Behind the rear cover of a bench-top wire bonder we need a carrier for the mains entry: a C14 inlet, two snap-in fuse holders for 12.7 mm D-holes, an earth stud and a shrouded four-pole terminal block with mounting holes 50 mm apart. The supply is 230 V at 1.1 A.

Datum: the centre of the cover's window, in the plane of the base's mounting lugs. The window is 92 mm wide and 40 mm high, and the cover's inner face lies 4 mm outward. The lugs have M3 threads 42 mm to either side, 36 mm down. The inlet's bezel measures 31 x 24 mm, each fuse holder's 15 mm. Their live tags reach up to 37 mm inward from the carrier's outer face.

The cover has vents from 36 mm above the datum, and nothing that drops through them may land on those tags. Users plug and unplug the cord from outside. They must not be able to remove the carrier with the cover on. Yearly quantity: 300.

Inlet and fuse holders snap into thin sheet, and a metal carrier can be earthed. I use 1.9 mm 5052 aluminium, laser-cut and folded once. This alloy takes an inside radius equal to its thickness without cracking.

In the window sit the inlet, 22 mm left of centre, and the fuses, 14 and 34 mm right of it. With their bezels they span 79 of the 92 mm. The two screw holes are 36 mm down, behind the cover, so the plate can't come off before the cover does.

The top edge is folded inward as a hood, 28 mm above the centre and 52 mm deep. It reaches well past the 37 mm tags and catches what falls from the vents. It also carries the terminal block, on clinch nuts in two 4.2 mm holes, which keeps the mains wires short. The block stands on top, where things from the vents land, so it must be the shrouded kind: an open strip would leave live screws under the vents.

The earth stud is pressed in 18 mm below the centre. The plate is powder coated, except at the stud, where the earth contact needs bare metal.

The model, in OpenSCAD:

```openscad
// Mains plate.

$fn = 96;
eps = 0.01;

SIDES = [-1, 1];
CLEAR_M3 = 3.4;
REAR_SCREW_Z = 76;
MAINS_SCREWS = [for (s = SIDES) [s * 42, REAR_SCREW_Z - 112]];
FUSES = [for (u = [14, 34]) [u, 0]];
FUSE_HOLE = [12.7, 12];  // diameter, size over the flat
INLET = [-22, 0];
MAINS_STUD = [0, -18];
MAINS_HALF = 52;
MAINS_LOW = -43;
HOOD_TOP = 28;
HOOD_DEPTH = 52;
TERMINALS = [0, HOOD_TOP, -36];
TERMINAL_SCREWS = [for (s = SIDES) [s * 25, 0]];
SHEET = 1.9;
CORNER = 3;

function arc(c, r, a0, a1, n = $fn / 4) =
    [for (i = [0:n]) let (a = a0 + (a1 - a0) * i / n) c + r * [cos(a), sin(a)]];

// Cuts from z0 to z1, running past both faces.
module through(z0, z1) {
    translate([0, 0, z0 - eps])
        linear_extrude(z1 - z0 + 2 * eps)
            children();
}

module bores(seats, d, z0, z1) {
    through(z0, z1)
        for (p = seats)
            translate(p) circle(d = d);
}

// A circle with a flat, which keeps a part from turning in its panel.
module flatted(d, over_flat) {
    intersection() {
        circle(d = d);
        translate([-d, over_flat - d / 2 - 2 * d]) square(2 * d);
    }
}

// The waste outside a rounded corner at the origin.
module corner_waste(r) {
    difference() {
        translate([-eps, -eps]) square(r + eps);
        translate([r, r]) circle(r);
    }
}

// The bent sheet, seen from the side: u is y, v is z.
module profile() {
    bend = [HOOD_TOP - 2 * SHEET, -SHEET];
    polygon(concat(
        [[MAINS_LOW, 0]],
        arc(bend, SHEET, 90, 0),
        [[HOOD_TOP - SHEET, -HOOD_DEPTH], [HOOD_TOP, -HOOD_DEPTH]],
        arc(bend, 2 * SHEET, 0, 90),
        [[MAINS_LOW, SHEET]]
    ));
}

module plate() {
    difference() {
        rotate([90, 0, 90])
            linear_extrude(2 * MAINS_HALF, center = true)
                profile();

        // Rounded free corners of the plate and the hood
        for (m = [0, 1]) mirror([m, 0, 0]) {
            translate([-MAINS_HALF, MAINS_LOW, 0])
                through(0, SHEET) corner_waste(CORNER);
            translate([-MAINS_HALF, HOOD_TOP, -HOOD_DEPTH])
                rotate([90, 0, 0])
                    through(0, SHEET) corner_waste(CORNER);
        }

        bores(MAINS_SCREWS, CLEAR_M3, 0, SHEET);
        through(0, SHEET)
            for (fuse = FUSES)
                translate(fuse) flatted(FUSE_HOLE[0], FUSE_HOLE[1]);
        bores([MAINS_STUD], 4, 0, SHEET);
        through(0, SHEET)
            translate(INLET) square([27.5, 20], center = true);  // IEC 60320 C14
        translate(TERMINALS)
            rotate([-90, 0, 0])
                bores(TERMINAL_SCREWS, 4.2, -SHEET, 0);
    }
}

plate();
```
